On a water-worked model arm, a syringe's plunger has to push and pull a steel pin. The plunger ends in a plain thumb disc. Design one of two equal plates that face each other and link disc to pin. Datum: the pin's axis, x pointing away from the syringe.

- The pin is 2 mm and turns in the plates.
- The thumb disc is 12.5 mm across and 1.4 mm thick, with its middle at x = −9.5.
- Up to the disc the plunger is a cross of two ribs, 0.8 mm thick and 6.2 mm wide. One rib lies flat between the plates and the other stands across them.
- Push up to 7.5 N, pull 2.7 N.
- The kit's screw is 2.3 × 7 mm. Pupils must be able to open the joint.
- Six plates a kit, 120,000 a year.

A T-shaped slot catches the disc both ways. Its stem, 1.6 mm wide and open toward the syringe, takes the standing rib. Its bar, 1.6 × 12.9 mm, takes the disc, which passes through both plates. The bar's far edge is at x = −8.8, right against the disc, so a push has no slack; a pull has 0.2 mm.

The head round the slot is 9 × 18 mm, which leaves 2.55 mm of wood at the disc's edges. A tail 8 mm wide runs on to the pin's 2.2 mm hole and ends 4 mm past it.

One screw holds the pair, through a drilled 1.6 mm hole at x = −5.7. It cuts its thread in both plates, so it also keeps them a rib's thickness apart. The stack is 3 + 0.8 + 3 = 6.8 mm, which suits the 7 mm screw. Laser-cut 3 mm plywood needs no tool, and both plates are the same.

The model, in CadQuery:

```python
"""Plunger clamp. The T-slot takes the thumb disc and one rib of the plunger; the other rib lies between the two plates of a pair.
The screw cuts its thread in both plates, and so keeps them a rib apart."""

import cadquery as cq

PLY = 3
PILOT_D = 1.6
PIN_HOLE = 2.2
THUMB_T = 1.4
RAM_THUMB_D = 12.5
THUMB_SLOT = 1.6
SEAT_PLAY = 0.4
CORNER_R = 2
CLAMP_SLOT, CLAMP_SCREW, CLAMP_BACK = 9.5, 5.7, 13.5
CLAMP_HEAD_L, CLAMP_HEAD_W, CLAMP_TAIL_W = 9, 18, 8

back = cq.Workplane("XY", origin=(-CLAMP_BACK, 0, 0))
head = back.box(CLAMP_HEAD_L, CLAMP_HEAD_W, PLY, centered=(False, True, False)).edges("|Z").fillet(CORNER_R)
tail = (
    cq.Workplane("XY", origin=(-CLAMP_BACK, 0, 0))
    .box(CLAMP_BACK + CLAMP_TAIL_W / 2, CLAMP_TAIL_W, PLY, centered=(False, True, False))
    .edges("|Z")
    .fillet(CORNER_R)
)
neck_slot = cq.Workplane("XY", origin=(-CLAMP_BACK, 0, 0)).box(
    CLAMP_BACK - CLAMP_SLOT, THUMB_SLOT, PLY, centered=(False, True, False)
)
thumb_slot = cq.Workplane("XY", origin=(-CLAMP_SLOT + THUMB_T / 2 - THUMB_SLOT, 0, 0)).box(
    THUMB_SLOT, RAM_THUMB_D + SEAT_PLAY, PLY, centered=(False, True, False)
)
holes = (
    cq.Workplane("XY")
    .circle(PIN_HOLE / 2)
    .moveTo(-CLAMP_SCREW, 0)
    .circle(PILOT_D / 2)
    .extrude(PLY)
)

clamp = head.union(tail).cut(neck_slot).cut(thumb_slot).cut(holes)

result = clamp
```
